The rear end of a servo motor's stator stack needs an insulator that shapes the coils' ends, holds their terminals and carries the wiring board. Heights count from the stack's end face, radii from the axis.

There are twelve teeth, 6.5 wide, with shoes 11.8 wide from radius 27 to 28.1; the slots end at 36. Eight holes of 1.8 lie at radius 37.4, on all teeth but those at 0, 90, 180 and 270°. The coils build up 3.2 thick at the shoe and 5.3 at the slot's back. Each coil ends on two pins, 1 thick and 8 long, at radius 37.6 and 6° either side of its tooth. They must pass through the board, which is 1.6 thick, has the same eight holes and needs at least 2 of air over the coils.

The winding runs at 120 °C and is later cast in resin 78.6 to 78.9 across. One goes in each of 20,000 motors a year.

It must insulate, stay stiff at 120 °C and hold pressed pins, so I mould it in flame-retardant PBT with 30% glass. The die parts at the face that stands on the stack.

On each tooth lies a saddle 3.5 high with edges rounded to 1, so the wire isn't bent sharply. The coil then rises to 6.7 at the shoe and 8.8 at the back. A cheek 7 high and a wall 9 high keep it from slipping off either way.

The wall is 78.4 across. It has twenty-four holes, 3 deep, for the pins, which then reach a height of 14. Eight posts on the wall end at 11.5, which holds the board 2.7 clear of the coils and lets the pins come 0.9 through it.

Pegs of 1.5, 2.4 long, go down into the stack's holes, and others on the posts go up into the board's, so both are lined up by the same eight places.

CAD program (CadQuery, mm):

```python
"""Terminal insulator."""

from math import cos, radians, sin
import cadquery as cq

LEAD_IN = 0.3
STATOR_KEYS = 4
TEETH, TOOTH_W, SHOE_W, SHOE_BACK, SLOT_BACK = 12, 6.5, 11.8, 28.1, 36
SHOE_CORNER = 0.3
SLOT_BEND = 8
PEG_R = 37.4
PEG_D = 1.5
PEG_L = 2.4
SADDLE_H, SADDLE_EDGE, INSULATOR_PLAY, MOULD_DRAFT = 3.5, 1, 0.05, 0.6
CHEEK_T = 1
CHEEK_H = 7
WALL_H = 9
REAR_WALL_D = 78.4
TERMINAL_R = 37.6
TERMINAL_ANGLE = 6
TERMINAL_D = 1
TERMINAL_DEPTH = 3
POST_D = 2.4
POST_TOP = 11.5


def polar(r, angle):
    return r * cos(radians(angle)), r * sin(radians(angle))


def turn(point, angle):
    c, s = polar(1, angle)
    return point[0] * c - point[1] * s, point[0] * s + point[1] * c


TOOTH_ANGLES = [k * 360 / TEETH for k in range(TEETH)]


def level(z):
    return cq.Workplane("XY", origin=(0, 0, z))


HALF_PITCH = 180 / TEETH
PEG_HOLES = [polar(PEG_R, a) for a in TOOTH_ANGLES if a % (360 / STATOR_KEYS)]  # the other teeth have a notch behind them
COIL_TERMINALS = [polar(TERMINAL_R, 90 + side * TERMINAL_ANGLE) for side in (-1, 1)]
TERMINALS = [turn(p, a) for a in TOOTH_ANGLES for p in COIL_TERMINALS]


def slot_backs(inset):
    """The twelve-sided figure that the backs of all slots make."""
    corner_r = (SLOT_BACK - inset) / cos(radians(HALF_PITCH))
    corners = [polar(corner_r, a + HALF_PITCH) for a in TOOTH_ANGLES]
    return cq.Sketch().polygon([*corners, corners[0]]).vertices().fillet(SLOT_BEND - inset)


def pegs(z, places, way):
    return (
        level(z)
        .pushPoints(places)
        .circle(PEG_D / 2)
        .extrude(way * PEG_L)
        .faces(">Z" if way > 0 else "<Z")
        .edges()
        .chamfer(LEAD_IN)
    )


def insulator(wall_d):
    """A ring that stands on the stack's end: a saddle and a cheek on each tooth, a wall on the yoke, and pegs that go into the sheets."""
    half = TOOTH_W / 2 - INSULATOR_PLAY
    saddle = (
        cq.Workplane("XZ", origin=(0, SLOT_BACK + 0.5, 0))
        .polyline([(-half, 0), (half, 0), (half - 0.05, SADDLE_H), (0.05 - half, SADDLE_H)])
        .close()
        .extrude(SLOT_BACK - SHOE_BACK + 1)
        .edges("|Y and >Z")
        .fillet(SADDLE_EDGE)
    )
    cheek_outline = cq.Sketch().rect(SHOE_W - 2 * INSULATOR_PLAY, CHEEK_T).vertices().fillet(SHOE_CORNER)
    cheek = (
        cq.Workplane("XY", origin=(0, SHOE_BACK - CHEEK_T / 2, 0))
        .placeSketch(cheek_outline)
        .extrude(CHEEK_H, taper=MOULD_DRAFT)
    )
    tooth = saddle.union(cheek)

    part = level(0).circle(wall_d / 2).extrude(WALL_H, taper=MOULD_DRAFT)
    part = part.cut(level(0).placeSketch(slot_backs(-INSULATOR_PLAY)).extrude(WALL_H, taper=-MOULD_DRAFT))
    for angle in TOOTH_ANGLES:
        part = part.union(tooth.rotate((0, 0, 0), (0, 0, 1), angle))
    return part.union(pegs(0, PEG_HOLES, -1))


def make_terminal_insulator():  # at the stack's rear, with the terminals' holes and posts for the wiring board
    posts = level(WALL_H).pushPoints(PEG_HOLES).circle(POST_D / 2).extrude(POST_TOP - WALL_H, taper=MOULD_DRAFT)
    terminal_holes = level(WALL_H).pushPoints(TERMINALS).circle(TERMINAL_D / 2).extrude(-TERMINAL_DEPTH)
    return (
        insulator(REAR_WALL_D)
        .union(posts)
        .union(pegs(POST_TOP, PEG_HOLES, 1))
        .cut(terminal_holes)
    )


result = make_terminal_insulator()
```
